The outer left wing of a drone has plastic skins only 1.08 thick, an upper and a lower one that meet at the leading edge. They need support from inside, ahead of the spar, or they will buckle.

Datum: root leading edge, x forward, y toward the tip. The bay runs from y = 520, where the next bay ends, to the tip's spigot at y = 1,014. The leading edge is at x = -40.6 at the inner end and -79.2 at the outer; the spar's front edge is at x = -104.3 and -124.1. The section is 13% thick with 5% camber, on chords of 234 and 179.

Air loads at 3.8 g average about 1 kPa. Every gram here costs flying time. We build 120 a year.

The filler must touch both skins all over and weigh almost nothing, so it is rigid foam, routed from a block. Both faces are curved, and it is cut from both sides. It lies 0.2 inside the skins, for the adhesive.

Most of the foam only has to hold the skins apart, so six windows go right through, two across and three along, each about 160 long. They leave webs of 3.5. The skin then spans no more than 23 at the inner end and 14 at the outer.

The first 10 behind the leading edge stay solid. The skins' joint lies there, and the foam backs it.

The windows' corners have a 6.5 radius, so a cutter of up to 13 fits, even in the narrowest window at the tip end.

The part in build123d (millimetres):

```python
"""Left outer nose core."""

import math
from collections import namedtuple
from functools import cache
from build123d import *

GLUE = 0.16
FIT = 0.1
SKIN = 1.08
PLY = 3
ROOT_CHORD, END_CHORD, PANEL, WING_SWEEP = 292, 178, 1024, 80
WING_THICK, WING_CAMBER, CREST, TRAILING_EDGE = 0.13, 0.05, 0.3, 2.4
SPAR_X, SPAR_SWEEP, SPAR_CAP, TIP_LAP = -87.5, 0.04, (8, 1.5), 10
INSIDE = SKIN + 2 * FIT  # ribs, caps and cores lie this deep, behind the skins' bond line
CORE_WEB = 3.5
CORE_NOSE = 10
CORE_R = 6.5
AILERON_FROM = 523


def polygon(corners, radius=0.0):
    face = Face(Wire.make_polygon(corners))
    return face.fillet_2d(radius, face.vertices()) if radius else face


def upright(face, z0, z1):
    """A plan drawn out between two heights."""
    return Solid.extrude(Pos(0, 0, z0) * face, (0, 0, z1 - z0))


def foil_z(s, chord, thick, camber, side, edge=TRAILING_EDGE):
    """Height of a NACA four-digit section's upper (1) or lower (-1) face at the fraction s of its chord."""
    half = 5 * thick * (0.2969 * math.sqrt(s) - 0.126 * s - 0.3516 * s ** 2 + 0.2843 * s ** 3 - 0.1036 * s ** 4)
    mean = camber * (1 - ((s - CREST) / (CREST if s < CREST else 1 - CREST)) ** 2)
    return chord * (mean + side * half) + side * s * edge / 2


def foil_points(chord, thick, camber=0.0, inset=0.0, end=1.0, edge=TRAILING_EDGE):
    """(x, z) from the upper trailing edge round the nose, which lies at the origin, to the lower one."""
    def at(t):
        s = end * (1 - math.cos(t * math.pi / 2))
        return Vector(-s * chord, foil_z(s, chord, thick, camber, 1 if t < 0 else -1, edge))
    points = []
    for k in range(-14, 15):
        way = (at(min(k / 14 + 1e-4, 1)) - at(max(k / 14 - 1e-4, -1))).normalized()
        point = at(k / 14) + Vector(way.Y, -way.X) * inset
        points.append((point.X, point.Y))
    return points


def foil(place, *sizes, **more):
    points = [Vector(x, 0, z) for x, z in foil_points(*sizes, **more)]
    return place * Wire([Edge.make_spline(points, parameters=list(range(len(points)))), Edge.make_line(points[-1], points[0])])


def wing_chord(y):
    return ROOT_CHORD + (END_CHORD - ROOT_CHORD) * y / PANEL


def wing_x(y, s=0.0):
    return -WING_SWEEP * y / PANEL - s * wing_chord(y)


def wing_body(y0, y1, inset=0.0, end=1.0):
    return Solid.make_loft([foil(Pos(wing_x(y), y), wing_chord(y), WING_THICK, WING_CAMBER, inset, end) for y in (y0, y1)], ruled=True)


def spar_x(y):
    return SPAR_X - SPAR_SWEEP * y


REAR_WEB_ENDS = (AILERON_FROM - PLY, PANEL - GLUE)
Core = namedtuple("Core", "ends plan windows pockets")
OUTER_BAY = (REAR_WEB_ENDS[0], PANEL - TIP_LAP - GLUE)


def lanes(front, back, ends, across, along):
    """Rows of windows between two edges of a core, each edge given as its x at y."""
    def corner(i, j, u, v):
        y = ends[0] + (ends[1] - ends[0] - CORE_WEB) * (j + v) / along + CORE_WEB * (1 - v)
        return front(y) + (back(y) - front(y) + CORE_WEB) * (i + u) / across - CORE_WEB * (1 - u), y
    return [polygon([corner(i, j, u, v) for u, v in ((0, 0), (0, 1), (1, 1), (1, 0))], CORE_R) for j in range(along) for i in range(across)]


def cap_x(y, side):
    """A core's edge ahead of the spar's caps (1) or behind them (-1)."""
    return spar_x(y) + side * (SPAR_CAP[0] / 2 + GLUE)


def bay_core(ends, front, back, rows, pockets=(), nose=0.0):
    """A core between two edges, with so many windows across and along."""
    plan = polygon([(front(y), y) for y in ends] + [(back(y), y) for y in ends[::-1]])
    return Core(ends, plan, lanes(lambda y: front(y) - nose, back, ends, *rows), pockets)


def nose_core(ends, along):
    return bay_core(ends, wing_x, lambda y: cap_x(y, 1), (2, along), nose=CORE_NOSE - CORE_WEB)


def outer_nose_core():
    return nose_core(OUTER_BAY, 3)


def core_body(core):
    return wing_body(core.ends[0] - 2, core.ends[1] + 2, INSIDE, 0.95)


def foam_core(core):
    with BuildPart() as foam:
        add(core_body(core))
        add(upright(core.plan, -20, 40), mode=Mode.INTERSECT)
        add([upright(window, -20, 40) for window in core.windows], mode=Mode.SUBTRACT)
        for pocket, roof in core.pockets:
            add(upright(pocket, -20, roof), mode=Mode.SUBTRACT)
    return foam.part


@cache
def make_left_outer_nose_core():
    return foam_core(outer_nose_core())


result = make_left_outer_nose_core()
```
